- A handle on each side of a worn load carrier, by which a helper lifts or steadies it.
- It stands on two round sockets, 16.6 mm in bore and 8 mm deep, 130 mm apart in a horizontal line.
- An M6 screw comes through the floor of each socket and enters the handle by up to 10 mm.
- Datum: the sockets' floor, which lies 2 mm outside the carrier's side panel.
- Room: at most 100 mm outward from the datum, so that the carrier passes doors.
- A gloved hand must fit behind it.
- Load: 400 N downward, half the weight of the loaded suit.
- 20 a year.

A plain U of 16 mm aluminium rod fits the sockets and the hand. It is bent in the softer T4 temper, then aged to T6, and tapped M6 in both ends.

The rod's centre line stands 58 mm out, so 52 mm stays free between rod and panel for a glove, and the handle reaches 66 mm of the 100 allowed. The bends have a radius of 32 mm, twice the rod's diameter, which leaves 66 mm of straight rod in the middle.

Under 400 N each foot takes 200 N at 58 mm, or 11.6 N m. The rod with its threaded hole has a section modulus of about 394 mm³, so the stress is 29 MPa. Solid rod leaves metal for the threads, which a thin tube would not.

The model, in CadQuery:

```python
"""Grip. X points away from the carrier's side."""

import cadquery as cq

PITCH = {3: 0.5, 4: 0.7, 5: 0.8, 6: 1, 8: 1.25, 10: 1.5}
THREAD_DEPTH = {3: 6, 4: 9, 5: 13, 6: 14, 8: 18}
GRIP_D = 16
GRIP_BEND = 32
GRIP_OUT = 58
GRIP_Y = (-90, 40)


def tap_drill(size):
    return round(size - PITCH[size] + 0.01, 1)


def tapped(spots, size):
    """Blind threads, drilled three pitches deeper."""
    places = cq.Workplane("YZ").pushPoints(spots)
    thread = places.circle(size / 2).extrude(THREAD_DEPTH[size])
    drill = (
        cq.Workplane("YZ")
        .pushPoints(spots)
        .circle(tap_drill(size) / 2)
        .extrude(THREAD_DEPTH[size] + 3 * PITCH[size])
    )
    return thread.union(drill)


span = GRIP_Y[1] - GRIP_Y[0]
path = (
    cq.Workplane("XY")
    .moveTo(0, -span / 2)
    .lineTo(GRIP_OUT - GRIP_BEND, -span / 2)
    .tangentArcPoint((GRIP_OUT, -span / 2 + GRIP_BEND), relative=False)
    .lineTo(GRIP_OUT, span / 2 - GRIP_BEND)
    .tangentArcPoint((GRIP_OUT - GRIP_BEND, span / 2), relative=False)
    .lineTo(0, span / 2)
)
grip = (
    cq.Workplane("YZ", origin=(0, -span / 2, 0))
    .circle(GRIP_D / 2)
    .sweep(path)
    .cut(tapped([(-span / 2, 0), (span / 2, 0)], 6))
)

result = grip
```
